This part seals the lid of a plastic drive case that stands partly in muddy water, under a head of some 40 mm, for hours at a time. The rim measures 256 by 88 mm outside. It is 4 mm wide between screws, has inner corners of 20 mm radius, and swells inward round the screws along its sides and ends, to 7 mm from their centres. From the centre of the case, ten M3 screws lie at 0, ±61.5 and ±123 mm along it and ±39 mm across, with two more on the middle line at ±123 mm. Round each, a lid boss of 5.5 mm diameter stops the lid 2 mm above the rim. The lid comes off for service. Twenty a year.

With the gap fixed at 2 mm, the thickness sets the squeeze. A 3 mm sheet is compressed by a third, enough to follow a milled plastic rim, and soft enough not to bow the lid between screws. Closed-cell EPDM foam does not soak up water and stands weather.

The outline follows the rim, inside and out. The screw holes are 5.8 mm, so the bosses pass through with 0.15 mm all round and the foam never carries the screws' force. At the swellings 7 − 2.9 = 4.1 mm of foam remains between hole and inside, as much as the 4 mm between screws, so no screw makes a weak place.

Twenty pieces do not pay for a cutting die. The laser cuts them from sheet. Each is glued to its lid, so it stays in place when the case is opened.

The part in build123d (millimetres):

```python
"""Case gasket."""

from functools import cache
from build123d import *

WIDE_WASHER_D = 12
GASKET = 3
STOP_D, STOP_PLAY = {3: 5.5, 4: WIDE_WASHER_D}, 0.3  # round each screw a boss passes through the gasket, and sets its squeeze
CASE_W = 88
CASE_L = 256
CASE_INSET = 5
CASE_ROWS = 5
RIM_WALL = 4
RIM_BOSS = 7
RIM_BLEND = 11
RIM_CORNER = 20


def flat(sketch, thickness):
    with BuildPart() as part:
        extrude(sketch, amount=thickness, dir=(0, 0, 1))
    return part.part


def frame_with_bosses(w, l, radius, bosses, blend):
    """The room inside a box: a rectangle less its screw bosses (x, y, r), with blended corners."""
    walls = lambda v: (abs(abs(v.X) - w / 2) < 1e-4) + (abs(abs(v.Y) - l / 2) < 1e-4)
    with BuildSketch() as room:
        Rectangle(w, l)
        for x, y, r in bosses:
            with Locations((x, y)):
                Circle(r, mode=Mode.SUBTRACT)
        fillet([v for v in room.vertices() if walls(v) == 1], blend)
        if radius:
            fillet([v for v in room.vertices() if walls(v) == 2], radius)
    return room.sketch


def gasket(w, l, radius, room, screws, d):
    with BuildSketch() as face:
        RectangleRounded(w, l, radius)
        add(room, mode=Mode.SUBTRACT)
        with Locations(*screws):
            Circle((STOP_D[d] + STOP_PLAY) / 2, mode=Mode.SUBTRACT)
    return flat(face.sketch, GASKET)


CASE_ROW_X = [(k / (CASE_ROWS - 1) - 0.5) * (CASE_L - 2 * CASE_INSET) for k in range(CASE_ROWS)]
CASE_SCREWS = [(x, j * (CASE_W / 2 - CASE_INSET)) for x in CASE_ROW_X for j in (1, -1)] + [(CASE_ROW_X[0], 0), (CASE_ROW_X[-1], 0)]


@cache
def case_mouth():
    bosses = [(x, y, RIM_BOSS) for x, y in CASE_SCREWS if x in CASE_ROW_X[1:-1] or not y]
    return frame_with_bosses(CASE_L - 2 * RIM_WALL, CASE_W - 2 * RIM_WALL, RIM_CORNER, bosses, RIM_BLEND)


@cache
def make_case_gasket():
    return gasket(CASE_L, CASE_W, 1, case_mouth(), CASE_SCREWS, 3)


result = make_case_gasket()
```
